Each of the instrument's two drawers holds 24 collection tubes and is pulled out by hand, often with a wet glove. It needs a small pull: 200 a year.

The drawer front is a flat plate 4 mm thick. An M3 x 10 countersunk screw comes through it from behind, 12 mm below its top edge and on its centre line, and stands 6 mm out. Keep within 10 mm of that axis. The pull should not reach past the instrument's front edge, 25 mm ahead of the plate. A pull takes a few newtons. Solvents and cleaning agents get on it daily.

A few newtons and one screw ask for little more than a pin. I make it 7 mm in diameter and 18 mm long: long enough for two fingertips, and 7 mm short of the instrument's front edge.

A plain pin would be too smooth for a wet glove. Friction can fall to about 0.1, and two fingertips that pinch with 15 N then hold only 2 x 0.1 x 15 = 3 N, which leaves nothing over for a pull of a few newtons. So it has a head to pull on, 12 mm in diameter over the front 4 mm; that stands out 2.5 mm all round for the fingertips to hook behind, and stays within 10 mm of the axis.

The rear end is flat and sits square on the drawer's plate. It has an M3 thread 7 mm deep, drilled to 8 mm, so the screw's 6 mm clamp the plate before they reach the bottom. The head has a 1 mm chamfer in front and behind, so there is no sharp rim to catch a glove.

Stainless 303 turns easily from bar and stands up to the solvents without a coating that would wear off under fingers. It is passivated after turning.

The part in CadQuery (millimetres):

```python
"""Knob."""

import cadquery as cq

PITCH = {3: 0.5}
TAP_DRILL = {3: 2.5}
KNOB_D, KNOB_LENGTH = 7, 18
KNOB_HEAD_D, KNOB_HEAD = 12, 4  # wet fingers pull behind it
ROD_THREAD = 7  # depth of the knob's thread
KNOB_SCREW_M = 3

knob = (
    cq.Workplane("XY", origin=(0, 0, KNOB_LENGTH - KNOB_HEAD))
    .circle(KNOB_HEAD_D / 2)
    .extrude(KNOB_HEAD)
    .edges("%CIRCLE")
    .chamfer(1)  # both rims of the head
    .faces("<Z")
    .workplane()
    .circle(KNOB_D / 2)
    .extrude(KNOB_LENGTH - KNOB_HEAD)
)

# Tapped hole, drilled two pitches deeper than its thread
knob = (
    knob.faces("<Z")
    .workplane()
    .hole(KNOB_SCREW_M, ROD_THREAD)
    .faces("<Z")
    .workplane()
    .hole(TAP_DRILL[KNOB_SCREW_M], ROD_THREAD + 2 * PITCH[KNOB_SCREW_M])
)

result = knob
```
